A coil spring in the ankle of a walking exoskeleton lifts the patient's toes. The therapist makes it stiffer by pushing its upper end down, and locks it there. Positions are behind and above the ankle pin, in mm.

- Spring: 14 outside, 10.4 inside. Its upper end is at 34 behind, 69 above, and its line leans forward 5 degrees going up, with the foot flat. With the toes right down it leans back 9 degrees and pushes with up to 170 N. It must not wander.
- Travel: 5 mm, straight down from that position.
- The part slides on a flat upright face at 25.7 behind. A cam lever's M6 stud stands out of this face at 104 above; its saddle is 17 across.
- Room: a channel 15.4 wide, open to 32.5 behind the pin. Above the spring's end it opens to 39.5 behind, up to 73.4 above. Below that end, where the coil itself reaches 41 behind, it opens to about 45.
- Dust and splashes from the floor.
- 120 a year.

A plate with a foot does this: the lever clamps the plate, and the foot holds the spring. The plate is 6 mm thick and 14 wide, so it runs in the channel with 1.4 mm to spare. A slot 6.3 mm wide lets the stud pass and gives exactly 5 mm of travel, so its ends are the stops.

The foot reaches 39 mm behind the pin and is 4 mm high over the spring's middle. Its underside slopes 5 degrees, to sit square to the spring. A pilot 5 mm square and 4 long stands inside the coil and keeps it in place.

One corner is tight. The radius between the plate's back and the foot's top is only 1 mm, because the channel's edge, at 32.5 behind and 73.4 above, comes close to it at the upper stop. A 2 mm radius would touch that edge just as the slide gets there, and it might stop on the edge and not on the stud. The 1 mm radius leaves almost 0.4 mm.

With the toes down, the spring pushes 5.3 mm off the plate's middle and also backward, 32 mm below the slot. Together that acts like 170 N at 10.3 mm. On the 46 mm3 left beside the slot it makes 38 MPa, so 6061-T6 has plenty in hand. I mill it from bar, because foot, slope and pilot come out of one piece, and anodise it against the dirt.

The model, in OpenSCAD:

```openscad
// Spring slide. Pushed down and clamped by its lever, it makes the ankle stiffer.

$fn = 96;
eps = 0.01;

GUIDE_SLOT = 6.3;

function polar(r, angle, about = [0, 0]) = about + r * [cos(angle), sin(angle)];

HORN_R = 42;
HORN_ANGLE = 22;
NOSE_R = 6;
SPRING_TOP = [34, 69];
SPRING_FOOT = polar(NOSE_R, 96, polar(HORN_R, HORN_ANGLE));
SPRING_RISE = atan2(SPRING_TOP[1] - SPRING_FOOT[1], SPRING_TOP[0] - SPRING_FOOT[0]);
// the slide that tensions the spring: face, thickness, width; reach and height of its foot
TENSION_X = 25.7;
TENSION_T = 6;
TENSION_W = 14;
TENSION_FOOT = [39, 4];
TENSION_STUD = 104;
TENSION_TRAVEL = 5;
PILOT = 5;

function xy(c) = [c[0], c[1]];
function unit(v) = v / norm(v);

// Arc of radius r that rounds corner c between its neighbours p and n.
function fillet(p, c, n, r) =
    let (
        u = unit(p - c),
        v = unit(n - c),
        half = acos(u * v) / 2,
        centre = c + unit(u + v) * r / sin(half),
        start = c + u * r / tan(half) - centre,
        from = atan2(start[1], start[0]),
        sweep = -sign(cross(u, v)) * (180 - 2 * half),
        steps = ceil($fn * abs(sweep) / 360)
    )
    [for (i = [0:steps]) polar(r, from + sweep * i / steps, centre)];

// Extrudes an outline of corners [x, y] or [x, y, radius].
module prism(corners, z0, z1) {
    n = len(corners);
    translate([0, 0, z0])
        linear_extrude(z1 - z0)
            polygon([
                for (i = [0:n - 1])
                    let (c = corners[i])
                    each len(c) == 3
                        ? fillet(xy(corners[(i + n - 1) % n]), xy(c), xy(corners[(i + 1) % n]), c[2])
                        : [c]
            ]);
}

// Slot along y, cut through in x.
module slot(y0, y1, width, x0, x1) {
    hull()
        for (y = [y0, y1])
            translate([x0 - eps, y, 0])
                rotate([0, 90, 0])
                    cylinder(d = width, h = x1 - x0 + 2 * eps);
}

reach = TENSION_FOOT[0];
height = TENSION_FOOT[1];
rear = TENSION_X + TENSION_T;
low = SPRING_TOP[1];
top = TENSION_STUD + TENSION_TRAVEL;

function seat(x, below = 0) = [x, low - below + (x - SPRING_TOP[0]) * tan(SPRING_RISE - 90)];

module slide() {
    difference() {
        prism([
            seat(TENSION_X),
            seat(reach),
            [reach, low + height, 3.4],
            [rear, low + height, 1],  // the small radius over the foot clears the channel's edge
            [rear, top + 10, 2],
            [TENSION_X, top + 10]
        ], -TENSION_W / 2, TENSION_W / 2);
        slot(TENSION_STUD + 0.15, top - 0.15, GUIDE_SLOT, TENSION_X, rear);
    }

    // pilot of the spring
    a = SPRING_TOP[0] - PILOT / 2;
    b = SPRING_TOP[0] + PILOT / 2;
    prism([
        seat(TENSION_X),
        concat(seat(a), [2]),
        concat(seat(a, 4), [1]),
        concat(seat(b, 4), [1]),
        concat(seat(b), [2]),
        seat(reach),
        seat(rear, -1)
    ], -PILOT / 2, PILOT / 2);
}

slide();
```
